A green light on the robot's nose tells people that it is running. We need its lens, 500 a year.

Work from the upper outer edge of the front panel, with x forward and z up. The panel is polycarbonate, 5 mm thick, and its flat top edge is at z = 0. Above it, the robot's outline leans back at 45° to x = -16, z = 16, and the lens must continue that line. The top cover's edge is at x = -21, z = 12 to 16. A lamp board stands behind, its front at x = -17, reaching up to z = 7. Against the panel's back lies a 4 mm steel carrier, up to z = -15.

Along the nose, the lens has the middle third of a 380 mm strip, with a neighbour close at each side. It must hold on the panel without visible fixings, take knocks, and let no straight gap open toward the lamps.

The section is the same along the whole length, so the lens is an extruded profile of green polycarbonate, sawn to 126 mm. That leaves about 1 mm to each neighbour. Polycarbonate takes knocks and bonds to the panel with solvent cement.

The visible part is a 3 mm wall that follows the 45° line from the panel's edge to z = 16. Its inner upper edge ends at x = -20.2, just short of the cover, and the lamp board stays about 4 mm behind it.

At the bottom, the profile sits on the panel's 5 mm top edge and then turns down behind it as a tongue, 3 mm thick and 13 mm long, which ends 2 mm above the carrier. The tongue gives the cement a large hidden face, locates the lens front to back, and closes the joint, so that no light shines straight out between lens and panel.

Left open, the 1 mm gap to each neighbour would run straight through the wall toward the lamps. Once the lens and its neighbours are cemented on, both gaps are therefore filled with black neutral-cure silicone, through the full 3 mm of the wall. It is an alkoxy grade, because oxime grades can craze polycarbonate.

The model, in build123d:

```python
"""Green lens."""

import math
from functools import cache
from build123d import *

RIM_BEVEL = 16
WALL = 3
PANEL_T = 5
LENS_L, LENS_TONGUE = 126, 13  # the 1 mm gap at each end is filled with black silicone at fitting; it is not drawn


def rounded_polygon(points):
    """A face through (x, y) or (x, y, corner radius)."""
    with BuildSketch() as outline:
        with BuildLine():
            Polyline([p[:2] for p in points], close=True)
        make_face()
        for p in points:
            if len(p) > 2 and p[2]:
                fillet(outline.vertices().sort_by_distance((p[0], p[1], 0))[0], p[2])
    return outline.sketch


def lens_section():
    """From the panel's upper outer edge: the bevel, and a tongue down the panel's back."""
    slant, back = WALL * math.sqrt(2), PANEL_T + WALL
    return [(0, 0), (-RIM_BEVEL, RIM_BEVEL), (-RIM_BEVEL - slant, RIM_BEVEL), (-back, back - slant), (-back, -LENS_TONGUE), (-PANEL_T, -LENS_TONGUE), (-PANEL_T, 0)]


@cache
def make_lamp_lens():
    with BuildPart() as lens:
        with BuildSketch(Plane.XZ):
            add(rounded_polygon(lens_section()))
        extrude(amount=LENS_L / 2, both=True)
    return lens.part


result = make_lamp_lens()
```
